The hub joins a customer's chuck to an air-bearing spindle shaft. Use its rear shoulder as the datum.

Behind the shoulder lies a thrust plate, 7 mm thick with an 18 mm bore, then the shaft's end, 36 mm across with a 16 mm bore. The hub must centre both without play, yet must not swell the shaft, whose outside runs in a 10 µm film.

In front, the chuck needs a flat seat 40 mm across, a 9 mm h5 pilot 2.5 mm high and six M2 threads on a 34 mm circle. Those threads are the chuck's alone. Seat and pilot must run true within 3 µm. Chuck and disk weigh 0.5 kg, speed is 15,000 rpm and peak torque is 0.4 N m. Keep the seat within 15 mm of the datum and the outside within 63 mm. Make 200 a year.

A stepped pilot centres both neighbours: 18.01 mm in the plate, then 16.01 mm for 4 mm in the shaft, each 0.01 mm tight. I bore the pilot out to 13 mm, which leaves a 1.5 mm wall at the shaft, so the pilot gives and the journal keeps its size.

Six M2.5 screws on a 29 mm circle run through hub and plate into the shaft, midway between the chuck's threads. Their heads sink 1.5 mm below the seat. At only 300 N each, friction holds 6 × 300 × 0.15 × 0.0145 = 3.9 N m against 0.4 N m.

The body is 58 mm across and 7.5 mm thick, falling in a hollow sweep to a 3 mm rim. A 1 mm dish inside 22 mm keeps the chuck on the outer part of its seat.

It is turned from 303, which cuts cleanly, then ground. The chuck's pilot and seat get their last cut on the spindle's own bearings, to a 2 µm limit.

The model, in build123d:

```python
"""Hub."""

from math import cos, radians, sin, sqrt, tan
from build123d import *

PITCH = {1.6: 0.35, 2: 0.4, 2.5: 0.45, 3: 0.5, 5: 0.8}
CLEAR = {1.6: 1.8, 2: 2.4, 2.5: 2.9, 4: 4.5}
CBORE = {1.6: 3.3, 2.5: 4.8, 4: 7.4}
DRILL_POINT = 140
EDGE, LEAD_IN, MOUTH = 0.3, 0.5, 0.2
PILOT_TIGHT = 0.01
GRIP = 10.5
HUB_D, HUB_T, HUB_RIM_T, HUB_FLAT_D, HUB_SWEEP_R = 58, 7.5, 3, 40, 9
DISH_D, DISH_L, BOSS_D, BOSS_H = 22, 1, 9, 2.5
BOLT_CIRCLE, BOLTS, CHUCK_CIRCLE = 29, 6, 34
CHUCK_TAP_L = 5.5  # the six M2 holes are the chuck's alone
FRONT_THRUST_T = 7
SHAFT_BORE_D, PLATE_BORE_D, PILOT_L, PILOT_BORE_D = 16, 18, 4, 13
SWEEP_D = HUB_FLAT_D + 2 * sqrt(HUB_SWEEP_R**2 - (HUB_SWEEP_R - HUB_T + HUB_RIM_T) ** 2)
BOLT_ANGLES = [k * 360 / BOLTS for k in range(BOLTS)]
BETWEEN_BOLTS = [a + 180 / BOLTS for a in BOLT_ANGLES]


def polar(d, angles):
    """Points on a circle of diameter d."""
    return [(d / 2 * cos(radians(a)), d / 2 * sin(radians(a))) for a in angles]


BOLT_HOLES = polar(BOLT_CIRCLE, BOLT_ANGLES)
CHUCK_HOLES = polar(CHUCK_CIRCLE, BETWEEN_BOLTS)


def chamfered(corners):
    """The corners of a closed turned section as (diameter, z), with their chamfers cut."""
    points, out = [Vector(c[0] / 2, c[1]) for c in corners], []
    for k, corner in enumerate(corners):
        p, size = points[k], corner[2] if len(corner) > 2 else 0
        ends = [p + (q - p).normalized() * size for q in (points[k - 1], points[(k + 1) % len(points)])] if size else [p]
        out += [(2 * q.X, q.Y) for q in ends]
    return out


def turned(corners):
    """Half of a turned piece's section, to revolve about Z."""
    with BuildSketch(Plane.XZ) as section:
        with BuildLine():
            Polyline([(d / 2, z) for d, z in chamfered(corners)], close=True)
        make_face()
    return section.sketch


def drilled(d, depth, mouth_d=0, mouth_l=0, point=DRILL_POINT):
    """A blind hole that runs down from z = 0 to the drill's point, with a tapped or reamed mouth if given."""
    mouth = [(mouth_d, 0), (mouth_d, -mouth_l), (d, -mouth_l)] if mouth_d else [(d, 0)]
    with BuildPart() as hole:
        revolve(turned([(0, 0), *mouth, (d, -depth), (0, -depth - d / 2 / tan(radians(point / 2)))]), Axis.Z)
    return hole.part


def countersunk(d, size):
    """The chamfer at the mouth of a hole that runs down from z = 0."""
    with BuildPart() as mouth:
        revolve(turned([(0, 0), (d + 2 * size, 0), (0, -d / 2 - size)]), Axis.Z)
    return mouth.part


def on_front(z, points):
    """Places on a face that looks forward."""
    return [Pos(x, y, z) * Rot(180, 0, 0) for x, y in points]


PILOT_D = SHAFT_BORE_D + PILOT_TIGHT
PLATE_SEAT_D = PLATE_BORE_D + PILOT_TIGHT
PLATE_SEAT_L = FRONT_THRUST_T - LEAD_IN
HUB_PILOT_L = FRONT_THRUST_T + PILOT_L
HUB = [(0, -HUB_T - BOSS_H), (BOSS_D, -HUB_T - BOSS_H, LEAD_IN), (BOSS_D, -HUB_T), (HUB_FLAT_D, -HUB_T), (SWEEP_D, -HUB_RIM_T), (HUB_D, -HUB_RIM_T, EDGE), (HUB_D, 0, EDGE),
       (PLATE_SEAT_D, 0), (PLATE_SEAT_D, PLATE_SEAT_L, LEAD_IN), (PILOT_D, PLATE_SEAT_L), (PILOT_D, HUB_PILOT_L, LEAD_IN), (0, HUB_PILOT_L)]


def groove(d0, d1, z0, z1):
    return turned([(d0, z0), (d1, z0), (d1, z1), (d0, z1)])


with BuildPart() as hub:
    revolve(turned(HUB), Axis.Z)
    with Locations((0, 0, -HUB_RIM_T - HUB_SWEEP_R)):
        Torus(SWEEP_D / 2, HUB_SWEEP_R, mode=Mode.SUBTRACT)
    revolve(groove(BOSS_D, DISH_D, -HUB_T, DISH_L - HUB_T), Axis.Z, mode=Mode.SUBTRACT)
    with Locations(on_front(-HUB_T, BOLT_HOLES)):
        CounterBoreHole(CLEAR[2.5] / 2, CBORE[2.5] / 2, HUB_T + FRONT_THRUST_T - GRIP)
        add(countersunk(CBORE[2.5], MOUTH), mode=Mode.SUBTRACT)
    with Locations(on_front(-HUB_T, CHUCK_HOLES)):
        add(drilled(2 - PITCH[2], HUB_T + 1, 2, CHUCK_TAP_L), mode=Mode.SUBTRACT)
        add(countersunk(2, MOUTH), mode=Mode.SUBTRACT)
    with Locations((0, 0, HUB_PILOT_L)):
        add(drilled(PILOT_BORE_D, HUB_PILOT_L - PILOT_L), mode=Mode.SUBTRACT)

result = hub.part
```
